We need the fixed axle of a three-speed rear hub. Positions are from the hub's middle, right positive.

Dropouts clamp at ±67.5 mm, with 13/32 in x 26 tpi nuts, tab washers for 8 mm flats and 20 mm of axle outside. Threaded cones reach in to -41 and +38.5; a keyed washer needs the flats from +55.5.

Four planets (18 teeth, module 0.8, 20 degrees) circle at 14.4 mm radius, from -27.7 to -16.7, and put up to 33 Nm on the axle. Their cage, bore 11 mm, turns from -35.5 to -28.4; its thrust washer must stop at -36.35. A clutch, also bored 11 mm, slides between -13.5 and +28.5. Its 4 x 4 mm crossbar travels from -13.5 to +2.8, pulled by a 3.2 mm rod from the right end.

Bearings add 900 N of wheel load and 1.6 kN of chain pull. Drills reach 15 diameters. Yearly: 20,000.

The planets' pitch and radius fix an 18-tooth sun. As a loose ring it would have 0.74 mm between its 12.4 mm root circle and the 10.92 mm journal, so it is part of the axle. The blank is headed in 16MnCr5 with a collar for the teeth. The journal, below the tooth roots, lets the hob run out and gives cage and clutch 0.08 mm of play.

The crossbar's slot is 4.2 mm wide with R2 corners beyond the travel. Drilling to it from the right would take 85 mm. A 5 mm drill stops at 70 mm, 14 diameters, and leaves 1.5 mm under the flats; a 4 mm round-bottomed channel carries the rod on to the slot.

A 9 mm groove takes a circlip behind the thrust washer. The flats end in 4 mm radii, just clear of the keyed washer. Threads are rolled, and the axle is hardened all over with a thin case on a tough core. Bending fatigue at the right cone needs a test.

CAD program (CadQuery, mm):

```python
"""Axle."""

from math import acos, cos, degrees, hypot, pi, radians, sin, tan
import cadquery as cq

AXLE_L = 179
AXLE_D = 10.32
AXLE_PITCH = 25.4 / 26
AXLE_FLATS, FLAT_L, FLAT_RUNOUT, ROD_BORE, ROD_MOUTH = 8, 38, 4, 5, 6.5  # the flats take the usual 8 mm tab washers
JOURNAL_D = 10.92
JOURNAL_Z = (-38.8, 35)
NECK_L = 1.5
END_CHAMFER = 0.8
ROD_BORE_L, CHANNEL_W = 70, 4  # from the bore's end a round-bottomed channel guides a 1/8 in shift rod to the key slot
CLIP_D = 9
CLIP_GROOVE = 1.15
KEY_W = 4
KEY_PLAY = 0.3
SLOT_W = 4.2
SLOT_R = 2
STROKE = 12
END_PLAY = 0.05
MODULE, PRESSURE_ANGLE, BACKLASH, TOOTH_FILLET = 0.8, 20, 0.05, 0.3
SUN_TEETH = 18
SUN_W = 12
PLANET_W = 11
CAGE_X = -13.5
CAGE_L = 22
CAGE_PLATE = 3
WINDOW_H = PLANET_W + 0.4
SUN_ROOM_L = CAGE_PLATE + WINDOW_H + 0.5
THRUST_T = 0.8
SUN_X = CAGE_X - SUN_ROOM_L + 0.4
THRUST_X = CAGE_X - CAGE_L - END_PLAY - THRUST_T
CLIP_X = THRUST_X - CLIP_GROOVE
KEY_ROOM_L = KEY_W + KEY_PLAY


def polar(r, angle):
    return r * cos(radians(angle)), r * sin(radians(angle))


def turned(profile):
    return cq.Workplane("XZ").polyline(profile).close().revolve(360, (0, 0), (0, 1))


def gear(teeth, width, addendum=1, dedendum=1.25, backlash=BACKLASH, root_fillet=TOOTH_FILLET):
    """Involute teeth, one of them on +x."""
    pitch = MODULE * teeth / 2
    base, root, tip = pitch * cos(radians(PRESSURE_ANGLE)), pitch - dedendum * MODULE, pitch + addendum * MODULE

    def involute(r):
        angle = acos(min(1, base / r))
        return tan(angle) - angle

    def flank(r):
        return degrees((pi * MODULE / 2 - backlash) / (2 * pitch) + involute(pitch) - involute(r))

    wheel = cq.Workplane("XY").moveTo(*polar(root, -flank(root)))
    for i in range(teeth):
        middle = 360 * i / teeth
        wheel = (
            wheel.lineTo(*polar(base, middle - flank(base)))
            .threePointArc(polar(pitch, middle - flank(pitch)), polar(tip, middle - flank(tip)))
            .threePointArc(polar(tip, middle), polar(tip, middle + flank(tip)))
            .threePointArc(polar(pitch, middle + flank(pitch)), polar(base, middle + flank(base)))
            .lineTo(*polar(root, middle + flank(root)))
            .threePointArc(polar(root, middle + 180 / teeth), polar(root, middle + 360 / teeth - flank(root)))
        )
    return (
        wheel.close()
        .extrude(width)
        .edges("|Z")
        .filter(lambda edge: hypot(edge.Center().x, edge.Center().y) < root + 0.01)
        .fillet(root_fillet)
    )


NECK_R = (AXLE_D - 0.65 * AXLE_PITCH) / 2  # the blank that the thread is rolled on


def axle_end(way, journal):
    return [(JOURNAL_D / 2, journal), (NECK_R, journal + 0.6 * way), (NECK_R, journal + NECK_L * way), (AXLE_D / 2, journal + NECK_L * way),
            (AXLE_D / 2, (AXLE_L / 2 - END_CHAMFER) * way), (AXLE_D / 2 - END_CHAMFER, AXLE_L / 2 * way), (0, AXLE_L / 2 * way)]


SLOT_Z = (CAGE_X - SLOT_R, CAGE_X + KEY_ROOM_L + STROKE + SLOT_R)
CHANNEL_Z = (SLOT_Z[1] - CHANNEL_W, AXLE_L / 2 - ROD_BORE_L)

clip_groove = (
    cq.Workplane("XY", origin=(0, 0, CLIP_X))
    .circle(JOURNAL_D)
    .circle(CLIP_D / 2)
    .extrude(CLIP_GROOVE)
)
flats = (
    cq.Workplane("XZ")
    .rarray(AXLE_FLATS + AXLE_D, AXLE_L, 2, 2)
    .box(AXLE_D, 2 * FLAT_L, 2 * AXLE_D)
    .edges("|Y")
    .fillet(FLAT_RUNOUT)
)
key_slot = (
    cq.Workplane("XZ", origin=(0, 0, sum(SLOT_Z) / 2))
    .box(SLOT_W, SLOT_Z[1] - SLOT_Z[0], 2 * AXLE_D)
    .edges("|Y")
    .fillet(SLOT_R)
)
channel = (
    cq.Workplane("XZ", origin=(0, 0, sum(CHANNEL_Z) / 2))
    .slot2D(CHANNEL_Z[1] - CHANNEL_Z[0] + CHANNEL_W, CHANNEL_W, 90)
    .extrude(-AXLE_D)
)
channel_bottom = (
    cq.Workplane("XY", origin=(0, 0, CHANNEL_Z[0]))
    .circle(CHANNEL_W / 2)
    .extrude(CHANNEL_Z[1] - CHANNEL_Z[0])
)

result = (
    turned(axle_end(-1, JOURNAL_Z[0])[::-1] + axle_end(1, JOURNAL_Z[1]))
    .union(gear(SUN_TEETH, SUN_W).translate((0, 0, SUN_X)))
    .cut(clip_groove)
    .cut(flats)
    .cut(key_slot)
    .copyWorkplane(cq.Workplane("XY", origin=(0, 0, AXLE_L / 2)))
    .cskHole(ROD_BORE, ROD_MOUTH, 90, ROD_BORE_L)
    .cut(channel)
    .cut(channel_bottom)
)
```
